Please design the guard for the open mouth of a small ducted propeller. It keeps line and weed away from the blades and smooths the water past the hub. It is not a finger guard: an electrical lock protects hands.

Take the plane of the duct's three seats as zero, positive away from the propeller. The seats lie on a 30.5 mm radius, 120° apart, each about 5 mm wide with a 1.8 mm pilot hole. The duct's bore is 68.6 mm there and widens to 69.8 mm at its lip, at +2.5. The propeller's hub, 16.6 mm across at its end, stops at −1.5. Its nut, 8.1 mm over the corners, reaches +3.5 and the 4 mm spindle +4.5. All of these turn at up to 5,000 rpm.

Water passes both ways with up to 25 N of thrust. Crews remove the guard on site to change a propeller. Fresh and sea water; 2,400 a year.

Three spokes are enough to reach the three seats and to carry the rings. Each is 4 mm deep along the flow but only 2.2 to 2.4 mm wide across it, so it is stiff against a push and blocks little.

Spokes alone wouldn't keep slack line and weed out: between cone and duct each opening would be almost 26 mm across. So three rings run across the spokes, 1.5 mm wide and 2 mm deep, at radii of 16, 23.5 and 30.5 mm (`rings` in the program), which leave gaps of less than 7 mm. A loose end can still slip through those, so try a sample in weed and slack line before the mould is cut. The rings also close about 18% of the way between cone and duct, so measure the thrust both ways on that sample.

The spokes meet in a hollow cone that covers nut and spindle. It starts 17.2 mm across, close to the hub's own width, and ends in a blunt tip 16.5 mm out, so line slides off. Its hollow is 14 mm wide at the mouth, nearly 3 mm clear of the nut's corners, and its rim stands 1.5 mm off the hub.

At 2,400 a year it is moulded in PA6-GF30. Everything narrows away from the seat plane and the hollow opens onto it, so a plain two-part mould does without slides. The rings have the spokes' taper too: 0.05 mm a side over their 2 mm. Three 2.2 mm screws pass 2.5 mm holes in round pads, and a hand screwdriver takes it off.

The model, in CadQuery:

```python
"""Guard. An open guard against line and weed; the motor lock keeps hands safe.

The seats' plane, the brief's zero, lies at z = -17.5 here, and the brief's positive way is -z."""

import cadquery as cq

SPOKES = (60, 180, 300)
LUG_R = 30.5
LUG_D = 5.4
LUG_Z = -17.5
SMALL_CLEAR = 2.5

GUARD_T, GUARD_RING_T = 4, 2
rings = (16, 23.5, LUG_R)  # their radii leave gaps of less than 7 for line and weed

low = LUG_Z - GUARD_T

guard = cq.Workplane("XZ")
for radius in rings:  # they narrow away from the seats, as the spokes do
    guard = guard.polyline(
        [
            (radius - 0.75, LUG_Z),
            (radius + 0.75, LUG_Z),
            (radius + 0.7, LUG_Z - GUARD_RING_T),
            (radius - 0.7, LUG_Z - GUARD_RING_T),
        ]
    ).close()
guard = guard.revolve(360, (0, 0, 0), (0, 1, 0))

lug_r = (LUG_D - 0.2) / 2
lug = cq.Solid.makeCone(lug_r, lug_r + 0.025 * GUARD_T, GUARD_T, cq.Vector(LUG_R, 0, low))
spoke = (
    cq.Workplane("YZ", origin=(3, 0, 0))
    .polyline([(1.1, low), (1.2, LUG_Z), (-1.2, LUG_Z), (-1.1, low)])
    .close()
    .extrude(LUG_R - 3)
    .union(cq.Workplane(obj=lug))
)
for angle in SPOKES:
    guard = guard.union(spoke.rotate((0, 0, 0), (0, 0, 1), angle))

screw_holes = (
    cq.Workplane("XY", origin=(0, 0, low))
    .polarArray(LUG_R, SPOKES[0], 360, len(SPOKES))
    .circle(SMALL_CLEAR / 2)
    .extrude(GUARD_T)
)
guard = guard.cut(screw_holes)

nose = (
    cq.Workplane("XZ")
    .moveTo(0, LUG_Z)
    .lineTo(8.6, LUG_Z)
    .threePointArc((6.2, -26), (0.8, -34))
    .lineTo(0, -34)
    .close()
    .revolve(360, (0, 0, 0), (0, 1, 0))
)
hollow = (
    cq.Workplane("XZ")
    .moveTo(0, LUG_Z + 1)
    .lineTo(7, LUG_Z + 1)
    .lineTo(7, LUG_Z)
    .threePointArc((5, -24.8), (0.8, -31))
    .lineTo(0, -31)
    .close()
    .revolve(360, (0, 0, 0), (0, 1, 0))
)

result = guard.union(nose).cut(hollow)
```
